The last link of a robot's wrist joins the sixth joint to the tool flange and carries camera and sockets. Heights count from the tool end, angles from the camera. The joint's flange, 77 mm across, seats at 39.5, with eight radial M3 threads at 48.1, evenly spaced from 22.5°, and a 4 mm pin at 48.4 and 0°. A trim ring and band, 87 mm outside, surround it from 41 to 53. The tool flange has a 64 mm register, four M4 screws on a 75 mm circle, evenly spaced from 45°, and a 3 mm pin hole at 37.5 mm radius and 0°. A translucent ring, 87 mm outside and 3 high, lies in that seam and is lit from within. The camera's bracket bears on a flat 40 mm from the axis, with M4 screws at ±11 and 3 mm pins at ±13 mm, at heights 19 and 12.5, and a cable passage. M8 x 0.5 sockets sit at 245° and 290°, an M12 x 0.75 button at 180°. Loads: 14 kg and 71 N m. IP54; 600 a year.

Most interfaces are round, and the rest are ports square to the axis. I turn the body from 6061-T6 tube and mill each port along its own axis. Anodising protects it from wear by hands and plugs.

The 64 mm bore leaves a wall of 11.5 mm. Load does not ask for that much, but the threads do: the tool flange's M4 screws run lengthwise inside the wall, and the bracket's screws find about 10 mm of thread across it. The same bore centres the tool flange and leaves room for cables.

Sockets and button sit on spot faces 42 mm from the axis, so the sockets' nuts and the button's collar bear on flat metal. The bracket's flat is milled 3.5 mm into the side, with an 11 mm cable hole between its screws. At the tool end a 3 mm step takes the translucent ring, and four windows 10 mm wide let light through to it. The joint end is a thin collar with countersunk radial holes.

The model, in FreeCAD:

```python
"""End module. Its tool end lies at z = -97, so a height over that end is z + 97; z points to the joint, x to the camera."""

import FreeCAD as App
import Part
from FreeCAD import Vector

LEAD_IN = 0.5
PITCH = {2: 0.4, 3: 0.5, 4: 0.7, 5: 0.8, 6: 1, 8: 1.25, 10: 1.5}
CLEAR = {2: 2.4, 3: 3.4, 4: 4.5, 5: 5.5, 6: 6.6, 10: 11}
SUNK_HEAD = 2.24  # ISO 10642, in diameters
SUNK_BY = 0.2  # under a round face
CLOCK_PIN = (4, 8)
CLOCK_SLOT = 4.04
SMALL_PIN = (3, 8)  # locates tool flange, camera bracket and camera
REAM = 0.02  # a pin's hole is so much under where it is pressed in, and over where it slips
BAND_T = 1.5
SEAM_GAP = 0.6  # between a collar and the housing that turns on it


class SMALL:
    """One size of joint. z runs along its axis toward the cap, from the axis of the neck, which is x."""

    r = 43.5  # barrel at the seam
    start = -44  # the housing's end at the seam
    band = 8.5
    ring = 3.5
    flange_r = 38.5
    flange_t = 10
    screw = 3
    screws = 8
    spline_t = 6.5

    ring_z = start - band - ring  # the next link's shoulder
    collar_r = r - BAND_T
    seam_screw_z = start - band + SUNK_HEAD * screw / 2 + SUNK_BY
    spline_z = start + screw - spline_t
    face = spline_z - flange_t  # the output face


MODULE_END, MODULE_BORE = -97, 32
LIGHT_H = 3
LIGHT_T = 2
LIGHT_SLOT = 10
LIGHTS = (90, 150, 210, 270)  # windows behind the light ring
MODULE_BOLTS = 37.5
MODULE_SCREWS = (45, 135, 225, 315)
PORT_SEAT = 42
SOCKET_TURNS, SOCKET_Z, SOCKET_THREAD = (245, 290), -66, (8, 0.5)
BUTTON_TURN, BUTTON_Z, BUTTON_THREAD = 180, -70, (12, 0.75)
POD_SEAM = -88
PAD_X = 40
ROOT_TOP = -60
ROOT_SCREW_Y, ROOT_HOLE_Z, ROOT_HOLE, ROOT_PIN = 11, -78, 11, (13, -84.5)
ORIGIN, Z = Vector(0, 0, 0), Vector(0, 0, 1)
FLIP = App.Placement(ORIGIN, App.Rotation(Vector(1, 0, 0), 180))
OUTWARD = App.Placement(ORIGIN, App.Rotation(Vector(0, 1, 0), 90))


def chamfered(corners):
    """A closed outline; a corner (r, z, c) is broken by c."""
    points = []
    for before, here, after in zip(corners[-1:] + corners, corners, corners[1:] + corners[:1]):
        corner = Vector(here[0], 0, here[1])
        if len(here) > 2:
            for other in (before, after):
                points.append(corner + (Vector(other[0], 0, other[1]) - corner).normalize() * here[2])
        else:
            points.append(corner)
    return points


def section(corners):
    """Half section of a round piece, to be revolved about z."""
    points = chamfered(corners)
    return Part.Face(Part.makePolygon(points + points[:1]))


def revolved(corners):
    return section(corners).revolve(ORIGIN, Z, 360)


def pos(x, y, z):
    return App.Placement(Vector(x, y, z), App.Rotation())


def placed(shape, places):
    return [shape.transformed(place.toMatrix()) for place in places]


def circle_of(radius, z, turns):
    return [App.Placement(ORIGIN, App.Rotation(Z, turn)) * pos(radius, 0, z) for turn in turns]


def evenly(count, phase=0.0):
    return [(k + phase) * 360 / count for k in range(count)]


def radial(radius, z, turns):
    """Places on a cylinder, each with its z outward."""
    return [place * OUTWARD for place in circle_of(radius, z, turns)]


def flipped(places):
    return [place * FLIP for place in places]


def thread_depths(d, grip, pitch=None):
    """How deep a blind hole is tapped and drilled for a screw that goes in by grip."""
    pitch = pitch or PITCH[d]
    return round(grip + 1.7 * pitch, 1), round(grip + 3.5 * pitch, 1)


def tapped_hole(d, grip, pitch=None):
    tapped, drilled = thread_depths(d, grip, pitch)
    core = (d - (pitch or PITCH[d])) / 2
    return revolved([(0, 0), (d / 2, 0), (d / 2, -tapped), (core, -tapped), (core, -drilled), (0, -drilled - 0.6 * core)])


def reamed_hole(d, depth):
    core = d / 2 - 0.1
    return revolved([(0, 0), (d / 2, 0), (d / 2, -depth), (core, -depth), (core, -depth - 1), (0, -depth - 1 - 0.6 * core)])


def sunk_hole(d, depth):
    mouth, shank = SUNK_HEAD * d / 2 + SUNK_BY, CLEAR[d] / 2
    return revolved([(0, 0.1), (mouth + 0.1, 0.1), (shank, shank - mouth), (shank, -depth), (0, -depth)])


def drilled_hole(d, depth):
    return Part.makeCylinder(d / 2, depth, Vector(0, 0, -depth))


def pin_slot():
    """For a clocking pin that stands along z; it opens along -x."""
    r = CLOCK_SLOT / 2
    a, b = Vector(0.5, -r, -1), Vector(0.5, r, -1)
    end = Part.Arc(a, Vector(0.5 + r, 0, -1), b).toShape()
    sides = Part.makePolygon([b, Vector(-9.5, r, -1), Vector(-9.5, -r, -1), a])
    return Part.Face(Part.Wire([end] + sides.Edges)).extrude(Vector(0, 0, CLOCK_PIN[1]))


def pair(x, y, z):
    return [pos(x, y, z), pos(x, -y, z)]


def seam_places(s, radius):
    return radial(radius, s.seam_screw_z, evenly(s.screws, 0.5))


def flange_pin(s):
    """The joint's zero: its encoder is set to this pin on the bench."""
    return radial(s.flange_r, s.start - SEAM_GAP - CLOCK_PIN[0], [0])[0]


def end_module_profile():
    s, mouth = SMALL, SMALL.start - SEAM_GAP
    return [(MODULE_BORE, MODULE_END, LEAD_IN), (s.r - LIGHT_T - 0.1, MODULE_END, 0.3), (s.r - LIGHT_T - 0.1, MODULE_END + LIGHT_H), (s.r, MODULE_END + LIGHT_H), (s.r, s.ring_z, 0.3),
            (s.collar_r, s.ring_z), (s.collar_r, mouth), (s.flange_r, mouth), (s.flange_r, s.face), (MODULE_BORE, s.face, LEAD_IN)]


def mouth_lead_in(s):
    """Cone that breaks the inner edge of the collar's mouth."""
    return Part.makeCone(s.flange_r - LEAD_IN, s.flange_r + 2 * LEAD_IN, 3 * LEAD_IN, Vector(0, 0, s.start - SEAM_GAP - 2 * LEAD_IN))


def module_ports():
    """Turn, height and thread of the two tool sockets and the free-drive button."""
    return [(turn, SOCKET_Z, SOCKET_THREAD) for turn in SOCKET_TURNS] + [(BUTTON_TURN, BUTTON_Z, BUTTON_THREAD)]


def root_screw_places(x):
    return [at * OUTWARD for at in pair(x, ROOT_SCREW_Y, ROOT_HOLE_Z)]


def root_pin_places():
    return [at * OUTWARD for at in pair(PAD_X, *ROOT_PIN)]


MODULE_PIN = pos(MODULE_BOLTS, 0, MODULE_END)

# the revolved faces start and end in a light window
module = revolved(end_module_profile()).rotated(ORIGIN, Z, LIGHTS[0])
module = module.cut(mouth_lead_in(SMALL))

cuts = placed(sunk_hole(SMALL.screw, SMALL.collar_r - SMALL.flange_r + 1), seam_places(SMALL, SMALL.collar_r))
cuts += placed(pin_slot(), [flange_pin(SMALL)])
cuts += placed(tapped_hole(4, 6.5), flipped(circle_of(MODULE_BOLTS, MODULE_END, MODULE_SCREWS)))
cuts += placed(reamed_hole(SMALL_PIN[0] - REAM, SMALL_PIN[1] / 2), [MODULE_PIN * FLIP] + root_pin_places())
cuts += placed(Part.makeBox(20, LIGHT_SLOT, LIGHT_H, Vector(-10, -LIGHT_SLOT / 2, 0)), circle_of(MODULE_BOLTS, MODULE_END, LIGHTS))
for turn, z, (d, _) in module_ports():
    places = radial(PORT_SEAT, z, [turn])
    cuts += placed(Part.makeCylinder(d / 2 + 2, 3), places)
    cuts += placed(drilled_hole(d, 14), places)
cuts.append(Part.makeBox(10, 60, ROOT_TOP - POD_SEAM + 0.2, Vector(PAD_X, -30, POD_SEAM - 0.1)))  # pad that keys the camera bracket
cuts += placed(drilled_hole(4, 14), root_screw_places(PAD_X))
cuts += placed(drilled_hole(ROOT_HOLE, 14), radial(PAD_X, ROOT_HOLE_Z, [0]))

result = module.cut(cuts).removeSplitter()
Part.show(result)
```
